Stray light from the sides and from above would blind the infrared receiver that a hovering toy uses to find a hand below it. The receiver is a block of 3 x 6.8 x 2.2 mm, its edges chamfered by 0.2 mm, with two 2 mm lenses that stand 1 mm out of its lower face; three wires, 0.5 mm each, leave at one short end. It needs a holder that is glued into a 4.4 x 8.2 mm channel in the bore of the toy's foam ring. The channel is open downward and, over about half its width, toward the ring's middle; the wires leave in this free half, 0.5 mm inward of the receiver's middle. Propeller blades pass about 6.5 mm below the receiver's back face and bend upward a little under load. The yearly number is 200,000.

I make it a rectangular cup in black nylon, which carbon black renders opaque to infrared. Injection moulding gives the 0.6 mm walls that the narrow channel allows: outside it measures 4.3 x 8.1 mm.

The pocket, 3.1 x 6.9 mm, holds the receiver with 0.1 mm of play. It is 3.9 mm deep, so the rim stands 0.7 mm past the lenses. That guards them and limits the view to below, and still leaves about 2.5 mm to the blades for their bending.

The wires leave through a slot in one end wall, 1.8 mm wide for three of them side by side. It is 2.6 mm high and open at the rim, so the core can form it and no slide is needed. But unfilled it also lets in light from that side: below the receiver it is open for 1.7 mm, and the lenses stand in the upper 1 mm of that. So once the receiver is in, and before the hood goes into the foam, the slot is filled round the wires with black hot melt, which carbon black renders opaque too. It fills the full 1.8 x 2.6 mm, clear of the lenses, and so limits the view to below. It ends flush with wall and rim, since the channel leaves only 0.05 mm at each end of the hood. Small radii on the closed end ease the hood into the foam.

The part in OpenSCAD (millimetres):

```openscad
/* Receiver hood. A black cup over the receiver, deeper than its lenses: it guards it, and lets it see only downward. The wires leave by the slot, which is filled flush round them with black hot melt at assembly, so that no light gets in from the side. Origin in the middle of the rim, closed end up; x points away from the ring's middle. */

$fn = 96;

PLAY = 0.1;
LEAD_IN = 0.3;
WALL = 0.6;
DRAFT = 0.6;
CORNER = 0.2;
RECEIVER_W = 3;
RECEIVER_L = 6.8;
HOOD_H = 4.5;
HOOD_SLOT_X = -0.5;
HOOD_SLOT_W = 1.8;
HOOD_SLOT_H = 2.6;
HOOD_W = RECEIVER_W + PLAY + 2 * WALL;
HOOD_L = RECEIVER_L + PLAY + 2 * WALL;

RIM_CHAMFER = 0.15;
POCKET_H = HOOD_H - WALL;
POCKET_FLARE = POCKET_H * tan(DRAFT);  // the pocket widens by this on each side, down to the rim
POCKET_W = RECEIVER_W + PLAY + 2 * POCKET_FLARE;
POCKET_L = RECEIVER_L + PLAY + 2 * POCKET_FLARE;
POCKET_R = LEAD_IN + POCKET_FLARE;
eps = 0.01;

// Hull of a child set in each corner of a w by l rectangle with corner radius r
module corners(w, l, r) {
    hull()
        for (x = [-1, 1], y = [-1, 1])
            translate([x * (w / 2 - r), y * (l / 2 - r), 0])
                children();
}

// Round post, r at its foot, narrowing upward by the draft, with a rounded top edge
module post(r, h, top_r) {
    arc_x = r - (h - top_r) * tan(DRAFT) - top_r / cos(DRAFT);
    steps = 24;
    rotate_extrude()
        polygon(concat(
            [[0, 0], [r, 0]],
            [for (i = [0:steps])
                let (a = DRAFT + (90 - DRAFT) * i / steps)
                [arc_x + top_r * cos(a), h - top_r + top_r * sin(a)]],
            [[0, h]]
        ));
}

module pocket() {
    corners(POCKET_W, POCKET_L, POCKET_R)
        post(POCKET_R, POCKET_H, CORNER);
    // chamfer round the rim
    corners(POCKET_W, POCKET_L, POCKET_R)
        translate([0, 0, -eps])
            cylinder(
                h = RIM_CHAMFER + 2 * eps,
                r1 = POCKET_R + RIM_CHAMFER + eps,
                r2 = POCKET_R - RIM_CHAMFER * sin(DRAFT) - eps
            );
}

difference() {
    corners(HOOD_W, HOOD_L, WALL)
        post(WALL, HOOD_H, LEAD_IN);
    pocket();
    translate([HOOD_SLOT_X - HOOD_SLOT_W / 2, HOOD_L / 2 - 1.5 * WALL, -eps])
        cube([HOOD_SLOT_W, 3 * WALL, HOOD_SLOT_H + eps]);
}
```
